A toy robot for children of five and up needs a door over its battery bay that opens only with a screwdriver; it fills an opening 57.0 mm wide and 61.8 mm high, lies over a ledge 1.85 mm under the back's curved skin and continues that skin. From the middle of the opening's lower edge, with depth counted outward from the cells' axes, two slots 6.6 mm wide at x ±9 reach 3 mm down behind the shell's 2 mm wall, and a recess 8.2 mm wide runs up to height 74, with its floor at depth 13.0 and a pilot for a 2.3 mm screw at height 65.8. Four AA cells, up to 14.5 mm across and 92 g together, lie crosswise behind the door and strike it when the robot falls from a table; the yearly need is 100,000.

The door must follow a curved skin, take knocks and carry its own hooks, which suits one ABS moulding. It is 1.6 mm thick, so it keeps 0.25 mm over the ledge and doesn't stand proud. A gap of at least 0.2 mm runs round its edge.

Two tabs, 6 mm wide, reach 1.7 mm below the lower edge and hook behind the shell. The door goes in tabs first and swings shut, so a single screw at the top holds it. That screw passes through a lug 7.8 mm wide and 2.2 mm thick, with a 2.6 mm hole.

Cells that hit a thin plate in its middle would bow it outward. Two upright ribs at x ±15, 1.1 mm thick and 52.8 mm long, stiffen the plate and end 0.2 mm short of the largest cell, so the cells can hardly gather speed before they meet them. The ribs' roots are rounded to 0.5 mm.

The model, in CadQuery:

```python
"""Battery door, where it stands in the robot: the middle of the opening's lower edge is at x = 0, z = 67.8, the cells' axes lie at y = 18, +y points outward and +z up."""

import cadquery as cq
from math import radians, tan

FINE_DRAFT = 0.6
ROOT_R = 0.5
CLEAR_D = 2.6
SEAM = 8.0
NECK_Z = 147.0
SPINE = [
    ((30, 28), (8, 29.5, 28), (17, 22, 28)),
    ((32, 42), (10, 31.5, 42), (20, 22, 42)),
    ((33.5, 58), (14, 32, 58), (26, 23, 58)),
    ((35.5, 74), (19, 33.5, 74), (30.5, 25.5, 74)),
    ((38, 88), (24, 36, 88), (34.5, 28.5, 88)),
    ((39.5, 100), (27, 37.5, 100), (40.5, 30, 99)),
    ((40.5, 112), (27, 38.5, 112), (39.5, 29, 112)),
    ((40, 125), (26, 37.5, 125), (37, 27, 125)),
    ((37.5, 133), (23, 35, 133), (35, 24, 135)),
    ((33.5, 139), (19, 31, 139), (31.5, 21, 141.5)),
    ((29.5, 143.5), (13, 27.5, 143.5), (22, 19, 144)),
    ((26.5, NECK_Z), (7, 25.5, NECK_Z), (15.5, 19, NECK_Z)),
]
FLANK = [(20, 28), (24, 42), (29.5, 58), (33.5, 71), (36, 83), (42.5, 96), (41, 110), (38.5, 126), (36.5, 138), (34.5, 143), (24, 145), (16, NECK_Z)]  # (x, z) on the seam
CREASES = (4, 5)  # the rows at which the flank breaks, under the shoulder
DOOR_X, DOOR_Z, DOOR_GAP, DOOR_T = 28.5, (67.8, 129.6), 0.2, 1.6
DOOR_SCREW_Z, LUG_W, LUG_TOP, LUG_Y, LUG_T = 133.6, 7.8, 139.0, 31.0, 2.2
TAB_X, TAB_W = 9.0, 6.0
TAB = [(29.8, -1.7), (30.7, -1.7), (31.5, -0.2), (31.5, 0.3), (33, 0.3), (33.6, 2.8), (29.8, 2.8)]  # y, height above the opening's lower edge
CELL_D = 14.3
CELL_Y = 18.0
BAY_Z = 98.7
BAY_H = 58.8
RIB_X, RIB_W, RIB_Y = 15, 1.1, CELL_Y + CELL_D / 2 + 0.3


def lean(length, draft=FINE_DRAFT):
    """How far a drafted face moves over that length."""
    return abs(length) * tan(radians(draft))


def prism(x0, x1, z0, z1, y0, y1, draft=FINE_DRAFT):
    """A drafted block along y: the rectangle at y0, wider toward y1 (narrower with a negative draft)."""
    w, h, more = x1 - x0, z1 - z0, 2 * lean(y1 - y0, draft)
    return (
        cq.Workplane("XZ", origin=((x0 + x1) / 2, y0, (z0 + z1) / 2))
        .rect(w, h)
        .workplane(offset=y0 - y1)
        .rect(w + more, h + more)
        .loft(ruled=True)
    )


def blend(rows, steps):
    """Rows in between, on curves that pass through the given ones and never overshoot them. steps: how many in each gap."""
    rates = [[(v - u) / n for u, v in zip(a, b)] for a, b, n in zip(rows, rows[1:], steps)]
    slopes = [rates[0], *([2 * p * q / (p + q) if p * q > 0 else 0 for p, q in zip(a, b)] for a, b in zip(rates, rates[1:])), rates[-1]]
    out = []
    for k, n in enumerate(steps):
        for t in (i / n for i in range(n)):
            out.append([(1 + 2 * t) * (1 - t) ** 2 * a + t * (1 - t) ** 2 * n * p + t * t * (3 - 2 * t) * b + t * t * (t - 1) * n * q for a, b, p, q in zip(rows[k], rows[k + 1], slopes[k], slopes[k + 1])])
    return [*out, list(rows[-1])]


def bspline(poles):
    """A cubic B-spline with these poles and evenly spaced knots, drawn through its points at the knots."""
    last = len(poles) - 3
    points = [poles[0]]
    for k in range(1, last):
        a, b, c = poles[k : k + 3]
        low, high = max(k - 2, 0), min(k + 2, last)
        before = a + (b - a) * ((k - low) / (k + 1 - low))
        after = b + (c - b) * (1 / (high - k + 1))
        points.append((before + after) * 0.5)
    points.append(poles[-1])
    tangents = [(poles[1] - poles[0]) * 3, (poles[-1] - poles[-2]) * 3]
    return cq.Edge.makeSpline(points, tangents=tangents, parameters=[float(k) for k in range(last + 1)], scale=False)


def sculpted(halves, inset, creases):
    """A solid through U-shaped ribs, from the bottom up, smooth between the ribs named as creases. A rib is given by the guide points of its +x half, from the seam to the centre line."""
    net = [[*half, *(cq.Vector(-p.x, p.y, p.z) for p in half[-2::-1])] for half in halves]
    last, count, ribs = len(net) - 1, len(net[0]), []

    def heading(line, k):
        return sum(((line[i + 1] - line[i]).normalized() for i in (max(k - 1, 0), min(k, len(line) - 2))), cq.Vector())

    for k, rib in enumerate(net):
        moved = []
        for i, p in enumerate(rib):
            along, up = heading(rib, i), heading([r[i] for r in net], k)
            q = p - along.cross(up).normalized() * (inset * 4 / along.Length / up.Length)
            moved.append(cq.Vector(q.x, p.y if i in (0, count - 1) else q.y, p.z - inset if k == last else q.z if k else p.z))
        ribs.append(cq.Wire.assembleEdges([bspline(moved), cq.Edge.makeLine(moved[-1], moved[0])]))
    strips = [face for a, b in zip((0, *creases), (*creases, last)) for face in cq.Solid.makeLoft(ribs[a : b + 1]).Faces()]
    caps = [cq.Face.makeFromWires(ribs[0]), cq.Face.makeFromWires(ribs[-1])]
    return cq.Solid.makeSolid(cq.Shell.makeShell([*strips, *caps])).fix()


def torso(inset=0.0):
    """The robot's back as a solid, from z = 28 up to the neck."""
    table = list(zip(SPINE, FLANK))
    steps, (low, high) = (4, 4, 4, 4, 4, 4, 4, 3, 3, 3, 3), CREASES
    flanks = [(*b, *f) for (_, _, b), f in table]
    flanks = blend(flanks[: low + 1], steps[:low])[:-1] + blend(flanks[low : high + 1], steps[low:high])[:-1] + blend(flanks[high:], steps[high:])
    crisp = 5.0  # how far the panel's edge is rounded
    halves = []
    for (y, z, ax, ay, az), (bx, by, bz, fx, fz) in zip(blend([(*c, *a) for (c, a, _), _ in table], steps), flanks):
        a, b, seam = cq.Vector(ax, ay, az), cq.Vector(bx, by, bz), cq.Vector(fx, SEAM - 2, fz)
        flank = cq.Vector(fx + (bx - fx) * 0.2, (seam.y + by) / 2, fz + (bz - fz) * 0.12)
        crown = cq.Vector(ax / 2, y + (ay - y) / 6, z + (az - z) / 6)
        edge = [a + (b - a).normalized() * min(crisp, (b - a).Length / 3), a, a + (crown - a).normalized() * min(crisp, ax / 4)]
        halves.append([seam, flank, b + (flank - b) * 0.35, b, b + (a - b) * 0.3, *edge, crown, cq.Vector(0, y - (ay - y) / 12, z - (az - z) / 12)])
    return sculpted(halves, inset, (sum(steps[:low]), sum(steps[:high])))


def rib_root(x):
    """Selects the edges at which the rib at that x meets the door's inner face."""
    return cq.selectors.BoxSelector(
        (x - RIB_W - 0.5, RIB_Y + 1, BAY_Z - BAY_H / 2),
        (x + RIB_W + 0.5, 45, BAY_Z + BAY_H / 2),
        boundingbox=True,
    )


door = (
    prism(-DOOR_X + DOOR_GAP, DOOR_X - DOOR_GAP, DOOR_Z[0] + DOOR_GAP, DOOR_Z[1] - DOOR_GAP, 15, 45, -FINE_DRAFT)
    .intersect(torso())
    .cut(torso(DOOR_T))
)

lug = prism(-LUG_W / 2, LUG_W / 2, DOOR_Z[1] - 1.6, LUG_TOP, LUG_Y, 45, -FINE_DRAFT).intersect(torso(0.3))
screw_hole = cq.Workplane("XZ", origin=(0, LUG_Y - 1, DOOR_SCREW_Z)).circle(CLEAR_D / 2).extrude(-5)
door = (
    door.union(lug)
    .cut(prism(-LUG_W, LUG_W, DOOR_Z[1] + 0.6, NECK_Z, LUG_Y + LUG_T, 45))
    .cut(screw_hole)
)

# Ribs that keep the cells down, and the two tabs that hook under the shell
rib = prism(
    RIB_X - RIB_W / 2, RIB_X + RIB_W / 2, BAY_Z - (BAY_H - 6) / 2, BAY_Z + (BAY_H - 6) / 2, RIB_Y, 45
).intersect(torso(DOOR_T / 2))
door = door.union(rib).union(rib.mirror("YZ"))
door = door.edges(rib_root(RIB_X) + rib_root(-RIB_X)).fillet(ROOT_R)

tab = (
    cq.Workplane("YZ", origin=(TAB_X - TAB_W / 2, 0, 0))
    .polyline([(y, DOOR_Z[0] + z) for y, z in TAB])
    .close()
    .extrude(TAB_W)
)
door = door.union(tab).union(tab.mirror("YZ"))

result = door
```
